A valve stem is freed from its actuator by pinching two buttons inward by more than 1 mm, and this slide must prevent that in service, yet be moved by two fingers, often overhead. It runs on a plastic cage, 30 x 13 mm with a bulge to y = ±8.4 in the middle of each long side; from the cage's underside, a window 8.6 mm wide opens each bulge from 3.6 mm upward, ledges stop the slide at 3.8 mm, and a bridge stops it at 15.3 mm and leaves 35.2 mm of width. The buttons lie at 4.3 to 7.3 mm, with heads 5.6 mm wide from y = ±8.9 to ±9.9 on necks 3.4 mm wide; the slide must stay where it is put, in dust and splashes at 0 to 50 °C, and 50,000 are needed a year.

The lock is a closed ring round the cage, so one movement secures both buttons. It is 5.5 mm high. Lowered, it covers 3.8 to 9.3 mm and hides the buttons; raised against the bridge, it leaves 2.5 mm free above them.

Covering the buttons alone would not stop a catch that moves inward by itself. Each side therefore has a T-slot, whose lips reach through the cage's window behind the button's head. They let it move only 0.2 mm, far less than the stem needs to come free. The slots run through the full height, so the lock slides over the buttons in a straight line.

Four small pads inside press on the cage with up to 0.15 mm of interference. The 1.45 mm wall springs and holds the lock in either position, also upside down.

I mould it in acetal, which is springy and slides well on the cage. Ribs on both outer faces give the fingers a grip.

The model, in build123d:

```python
"""Coupler lock. Slid down, it covers both buttons and holds their heads in T-slots, so that neither catch can open.
Here z = 0 is the lock's own underside, which lies 3.8 mm above the cage's when the lock is down."""

from build123d import *

CAGE_X = 15
CAGE_Y = 6.5
CAGE_BULGE = 8.4
LOCK_HEIGHT = 5.5
PUSH_X = 2.8
PUSH_NECK = 1.7
PUSH_BACK = CAGE_BULGE + 0.5
PUSH_Y = CAGE_BULGE + 1.5
LOCK_Y = CAGE_BULGE + 2.5
CUT = Mode.SUBTRACT


def rect(x0, x1, y0, y1, r=0):
    return [(x0, y0, r), (x1, y0, r), (x1, y1, r), (x0, y1, r)]


def both_sides(half):
    return half + [(-x, *rest) for x, *rest in reversed(half)]


def four_sides(quarter):
    return both_sides([(x, -y, *r) for x, y, *r in reversed(quarter) if y] + quarter)


def inset(corners, by):
    points, moved = [Vector(c[:2]) for c in corners], []
    for k, (x, y, *r) in enumerate(corners):
        a, b = (points[k] - points[k - 1]).normalized(), (points[(k + 1) % len(points)] - points[k]).normalized()
        step = (a + b) * (by / (1 + a.dot(b)))
        radius = max(r[0] - (by if a.cross(b).Z > 0 else -by), 1.2) if any(r) else 0
        moved.append((x - step.Y, y + step.X, radius))
    return moved


CAGE_PLAN = four_sides([(CAGE_X, 0), (CAGE_X - 0.1, CAGE_Y, 0.5), (8.3, CAGE_Y), (6, CAGE_BULGE, 3)])


def outline(corners):
    with BuildSketch() as sketch:
        Polygon(*[c[:2] for c in corners], align=None)
        for x, y, *r in corners:
            if any(r):
                fillet(sketch.vertices().sort_by_distance((x, y, 0))[0], r[0])
    return sketch.face()


def pad(corners, start, end, draft=0, mode=Mode.ADD, plane=Plane.XY):
    """An outline extruded from start to end along the plane's normal; it narrows by the draft on its way."""
    way = plane.z_dir * (end - start)
    solid = Solid.extrude(plane.offset(start) * outline(corners), way)
    if draft:
        sides = [f for f in solid.faces() if abs(f.normal_at().dot(plane.z_dir)) < 0.5]
        solid = solid.draft(sides, Plane(plane.offset(start).origin, z_dir=way), draft)
    add(solid, mode=mode)


with BuildPart() as part:
    pad(inset(CAGE_PLAN, -1.7), 0, LOCK_HEIGHT, 0.5)
    pad(four_sides([(6.5, PUSH_BACK), (4, LOCK_Y, 1)]), 0, LOCK_HEIGHT, 0.5)
    pad([c[:2] for c in inset(CAGE_PLAN, -0.25)], 0, LOCK_HEIGHT, 0.5, CUT)
    with GridLocations(25, 2 * CAGE_Y + 0.5, 2, 2):
        pad(rect(-0.8, 0.8, -0.4, 0.4), LOCK_HEIGHT, 0, 0.5)  # pads spring on the cage and hold the lock where it is put
    with PolarLocations(0, 2):
        pad(rect(-4, 4, PUSH_BACK - 1.2, PUSH_Y), LOCK_HEIGHT, 0, 0.5)
        pad(both_sides([(PUSH_NECK + 0.25, CAGE_Y), (PUSH_NECK + 0.25, PUSH_BACK - 0.2), (PUSH_X + 0.25, PUSH_BACK - 0.2), (PUSH_X + 0.25, PUSH_Y + 0.2, 0.8)]),
            0, LOCK_HEIGHT, 0.5, CUT)
        for k in range(4):
            pad(rect(-3, 3, 0.4 + 1.3 * k, 1.2 + 1.3 * k), LOCK_Y - 0.2, LOCK_Y + 0.3, plane=Plane.XZ)  # grip ribs

result = part.part
```
